- Job: the wearer presses this button at the heel of a prosthetic hand to free the wrist; released, it locks it again.
- Datum: wrist axis, and the notched face of the wrist flange.
- It carries a 3 × 10 mm steel pin parallel to the axis, 15.6 mm from it when locked and 13 mm when pressed. The pin reaches 2.8 mm into the flange.
- It slides radially in a channel of the frame, 8.15 mm wide on one side of the pin's centre and 4.15 mm on the other. The channel's roof is 7.4 mm above the notched face, its end wall 10 mm from the axis. The flange turns on a fixed brass hub 20.95 mm across, which is flush with the notched face and juts 0.5 mm past the foot of that wall.
- Return spring: 4 mm outside, 8.6 mm long when locked, seated on the end wall 4.7 mm to the wide side of the pin and 4.1 mm above the notched face. It pushes with 6 to 12 N.
- The palm's surface lies about 20 mm from the axis; nothing may stand proud of it. Its opening is 2 mm wider than the button on every side, so that a fingertip can follow the button in.
- Side load on the pin: 31 N. Indoors, dry. 40 a year.

The steel pin meets the notches, so the button only has to hold it, slide and take a fingertip. Printed ABS does that, and 40 a year pays for no tool.

The body is a block 12 mm wide and 7.1 mm in the other two directions. That leaves 0.15 mm on each side of the channel and 0.1 mm over the turning flange. The pin is pressed into a hole that is printed undersize and reamed to 2.98 mm, through the full 7.1 mm of height. The 31 N acts about 1.5 mm below the button, so this long grip keeps the pin upright.

The inner face starts 12.6 mm from the axis and meets the channel's end wall after 2.6 mm, which is exactly the pin's travel. The spring sits in a pocket 4.4 mm wide and 6 mm deep, and disappears into it at full press. Behind it 1.1 mm of plastic remains. The outer face ends 19.7 mm from the axis, just under the palm's surface. It prints on that face, so the pocket opens upward and needs no support.

The part in FreeCAD (millimetres):

```python
"""Lock button, drawn at its locked place in the hand.

The wrist axis runs along z at x = 0, y = 10.5, and the flange's notched face lies at z = 8.2.
x runs toward the thumb; a press moves the button toward -y.
"""

import FreeCAD as App
import Part
from FreeCAD import Vector

SHAFT_TIGHT = 2.98
LEAD_IN = 0.3
PLAY = 0.25  # added to the height of the relief over the hub
WRIST_Y = 10.5
NECK_TOP = 8.2
HUB_PILOT_H = 1
BASE_Z = (NECK_TOP, 14.4)
LOCK_R = 15.6
LOCK_STROKE = 2.6
LOCK_PIN_L = 10
LOCK_X = (-8, 4)
LOCK_Y = (23.1, 30.2)
LOCK_Z = (8.3, 15.4)
LOCK_SPRING, LOCK_SPRING_L = (-4.7, LOCK_Y[0] - LOCK_STROKE, 12.3), 8.6
Y = Vector(0, 1, 0)
Z = Vector(0, 0, 1)

HUB_TOP = BASE_Z[0] + HUB_PILOT_H


def block(xs, ys, zs):
    return Part.makeBox(*(max(s) - min(s) for s in (xs, ys, zs)), Vector(min(xs), min(ys), min(zs)))


def boss(start, along, length, r):
    return Part.makeCylinder(r, length, Vector(*start), along)


def lead_in(start, along, d, lead=LEAD_IN):
    """The lead-in chamfer at the mouth of a hole."""
    return Part.makeCone(d / 2 + lead, d / 2, lead, Vector(*start), along)


part = block(LOCK_X, LOCK_Y, LOCK_Z)
part = part.makeChamfer(0.3, part.Edges)
part = part.cut(block(LOCK_X, (0, LOCK_Y[0] + 0.6), (0, HUB_TOP + PLAY)))  # sets the foot of the inner face back, clear of the hub's rim at full press
part = part.cut(boss((0, WRIST_Y + LOCK_R, LOCK_Z[0]), Z, LOCK_PIN_L, SHAFT_TIGHT / 2))
part = part.cut(lead_in((0, WRIST_Y + LOCK_R, LOCK_Z[1]), -Z, SHAFT_TIGHT))
spring_mouth = (LOCK_SPRING[0], LOCK_Y[0], LOCK_SPRING[2])
part = part.cut(boss(spring_mouth, Y, LOCK_SPRING_L - LOCK_STROKE, 4.4 / 2))
part = part.cut(lead_in(spring_mouth, Y, 4.4))

result = part.removeSplitter()
Part.show(result)
```
